A quadcopter's 1.3 kg battery is strapped on top of this part and presses on it with 57 N at full thrust. It rests on eight 5 mm standoffs, fixed by M3 screws from above; from the middle, with x aft, they stand at (−127, ±18.5), (±43, ±16) and (127, ±11). Propellers 178 mm across turn about (±106, ±120) at about its level. At the left rear standoff an antenna holder's strap crosses 2.3 mm above the standoff's top, and this part has to slide under it. A 19 mm camera tilts between the front standoffs, and an antenna mount stands between the rear ones. The electronics below need air, the battery leads must come through, and a video transmitter may hang at x = 88.5 on a 20 or 25.5 mm M2 or 30.5 mm M3 square. Yearly need: 300.

The strap leaves 2.3 mm, so the deck is 2 mm sheet, routed. It is sized for 3K twill carbon laminate, and every deck that flies must be cut from that. The shop stocks none; its nearest sheet, phenolic laminate, is only a seventh as stiff, and a deck cut from it is not for flight. It is 46 mm wide, which puts the edge 4.5 mm from the axes of the front screws and leaves 8 mm to the propellers.

The battery sets how much I can cut away. The longest vent slot is 26 mm and leaves 20 mm of width. With 57 N spread over the 86 mm between the middle standoffs, the moment is 57 × 86/8 = 613 N mm, and the stress 613/(20 × 2²/6) = 46 MPa. Two 20 mm holes, one each side of the middle, pass the battery leads.

A 28 mm wide notch at the nose gives the camera room to tilt. At the tail, two prongs reach the rear standoffs and leave the space above the antenna mount open. The top edges are broken by 0.3 mm on the router; the lower ones, which the battery straps pull against, are broken by hand. The underside stays flat up to each hole, so every standoff has its full seat.

The model, in build123d:

```python
"""Deck."""

from build123d import *

M3_CLEAR = 3.2
M2_CLEAR = 2.2
EDGE_BREAK = 0.3  # on the routed face of each plate, and as the lead-in of its M3 holes
DECK_T = 2
BODY_L, BODY_W, EAR_R = 267, 46, 4.5
END_POST_X, MID_POST_X, MID_POST_Y, TAIL_POST_Y = 127, 43, 16, 11
NOSE_POST_Y = BODY_W / 2 - EAR_R
NOSE_NOTCH_Y = NOSE_POST_Y - EAR_R
TAIL_X = BODY_L - END_POST_X - EAR_R
STACK = 30.5
MID_STACK = 25.5
MINI_STACK = 20
REAR_BOARD_X = 88.5
VENT_W, VENT_PITCH, VENT_SHIFT, VENT_LENGTHS = 3, 8.5, 2, (14, 19, 14)
DECK_NOTCH_X, NOTCH_R = -118, 2
PRONG_ROOT_X, PRONG_TIP_W, PRONG_R, TAIL_NOTCH_X, TAIL_NOTCH_Y = 121, 5.5, 2.8, 112.5, 7.5
LEAD_HOLE_X, LEAD_HOLE_D = 59, 20
DECK_SLOT_W, DECK_SLOTS = 4.5, ((9, 26), (27.5, 22))  # (x each way, length): they vent the stack; battery straps go round the deck
M3_HOLE = {"radius": M3_CLEAR / 2, "counter_sink_radius": M3_CLEAR / 2 + EDGE_BREAK, "counter_sink_angle": 90}


def four(x, y):
    """A place in each quadrant: front left, front right, rear left, rear right."""
    return [(sx * x, sy * y) for sx in (-1, 1) for sy in (-1, 1)]


def both_sides(half):
    """The corners of a whole outline from those of its right half."""
    return half + [(x, -y, r) for x, y, r in reversed(half)]


def outline(corners):
    """A closed sketch through (x, y, radius) corners."""
    with BuildSketch() as sketch:
        with BuildLine():
            Polyline(*[(x, y) for x, y, _ in corners], close=True)
        make_face()
        for x, y, radius in corners:
            if radius:
                fillet(sketch.vertices().sort_by_distance((x, y, 0))[0], radius)
    face = sketch.face()
    return face if face.normal_at().Z > 0 else -face


NOSE_POSTS = [(-END_POST_X, -NOSE_POST_Y), (-END_POST_X, NOSE_POST_Y)]
MID_POSTS = four(MID_POST_X, MID_POST_Y)
TAIL_POSTS = [(END_POST_X, -TAIL_POST_Y), (END_POST_X, TAIL_POST_Y)]
POSTS = NOSE_POSTS + MID_POSTS + TAIL_POSTS


def board_vents(x):
    """The three vent slots of a board's place."""
    with BuildSketch() as sketch:
        for step, length in zip((-1, 0, 1), VENT_LENGTHS):
            with Locations((x + VENT_SHIFT + step * VENT_PITCH, 0)):
                SlotOverall(length, VENT_W, rotation=90)
    return sketch.sketch


def board_holes(x, *squares):
    """The corners of the hole squares of a board's place."""
    return [(x + dx, dy) for square in squares for dx, dy in four(square / 2, square / 2)]


def top_edges(plate):
    return plate.faces().sort_by(Axis.Z)[-1].edges()


half = [(DECK_NOTCH_X, NOSE_NOTCH_Y, NOTCH_R), (-END_POST_X, NOSE_NOTCH_Y, 0), (-END_POST_X, BODY_W / 2, 0),
        (PRONG_ROOT_X, BODY_W / 2, PRONG_R), (TAIL_X, TAIL_NOTCH_Y + PRONG_TIP_W, PRONG_R),
        (TAIL_X, TAIL_NOTCH_Y, PRONG_R), (TAIL_NOTCH_X, TAIL_NOTCH_Y, NOTCH_R)]
with BuildPart() as deck:
    with BuildSketch():
        add(outline(both_sides(half)))
        with Locations(*NOSE_POSTS):
            Circle(EAR_R)
    extrude(amount=DECK_T)
    with BuildSketch():
        for x, length in DECK_SLOTS:
            with Locations((-x, 0), (x, 0)):
                SlotOverall(length, DECK_SLOT_W, rotation=90)
        with Locations((-LEAD_HOLE_X, 0), (LEAD_HOLE_X, 0)):
            Circle(LEAD_HOLE_D / 2)
    extrude(amount=DECK_T, mode=Mode.SUBTRACT)
    extrude(board_vents(REAR_BOARD_X), amount=DECK_T, mode=Mode.SUBTRACT)
    chamfer(top_edges(deck), EDGE_BREAK)
    with Locations(*board_holes(REAR_BOARD_X, MINI_STACK, MID_STACK)):
        Hole(M2_CLEAR / 2)
    with Locations((0, 0, DECK_T)), Locations(*POSTS, *board_holes(REAR_BOARD_X, STACK)):
        CounterSinkHole(**M3_HOLE)

result = deck.part
```
